Inside a model aircraft's wing, a 20 mm tail boom slides forward into a box between two 3 mm ribs whose facing sides are 38 mm apart, and a cross-wall is needed at the boom's front end and another 29 mm behind it, one part for both places. Heights are from the wing's flat underside: boom axis 21 mm, midway between the ribs; inside of the lower skin 0.6 mm; inside of the upper skin 35.0 mm at the front wall and 33.1 mm at the rear one; and between the walls a 3 mm floor, its underside at 5 mm, that carries the boom's clamp, centred 10 mm behind the boom's front end. A tail strike presses the clamp down with 267 N, which the two walls should be able to pass to the ribs by themselves. Yearly need: 1,200.

The clamp stands nearer the front wall, which takes 267 x 20.5 / 29 = 189 N, or 94 N at each rib. I give each side a tab 8 mm high that fills the rib's 3 mm thickness. In 3 mm birch plywood that is 94 / 24 = 3.9 MPa of shear, before counting the glue along the edges. The tabs sit from 5 to 13 mm up, level with the floor that brings the load.

The hole is 20.5 mm, so the boom slides in with 0.25 mm all round and is still steered straight into its clamp. Below it 10 mm of wood remains, and at the sides 8.75 mm.

The height follows the lower of the two skin positions, so that one outline fits both places. The top strap over the hole is then only 1.8 mm, which is acceptable because the load goes down and out through the tabs. At the front station the wall stops 1.9 mm short of the skin. The part is a flat laser cut and works either way round.

The part in CadQuery (millimetres):

```python
"""Boom ring."""

from math import sqrt
import cadquery as cq

SKIN = 0.6
PLY = 3
WING_Z = 260
CREST_END = 97  # a flat crest, then a bend toward the trailing edge
CREST_LEVEL = 36
AFT_RADIUS = 540
BOOM_Z = 281
BOOM_BOX = 38
BOOM_RING_U = 144
BULKHEAD_TAB = (5, 13)
BOOM_SEAT = 20.5


def level(u, inset=0):
    """Height of the upper skin's face at u behind the leading edge, on the bend aft of the crest."""
    return CREST_LEVEL - AFT_RADIUS + sqrt((AFT_RADIUS - inset) ** 2 - (u - CREST_END) ** 2)


BOOM_W = BOOM_Z - WING_Z
station = BOOM_RING_U
bore = BOOM_SEAT
top = level(station + PLY, SKIN)
tab_low, tab_high = BULKHEAD_TAB

result = (
    cq.Workplane("XY")
    .moveTo(0, (SKIN + top) / 2)
    .rect(BOOM_BOX, top - SKIN)
    .extrude(PLY)
    .moveTo(0, (tab_low + tab_high) / 2)
    .rect(BOOM_BOX + 2 * PLY, tab_high - tab_low)
    .extrude(PLY)
    .moveTo(0, BOOM_W)
    .circle(bore / 2)
    .cutBlind(PLY)
)
```
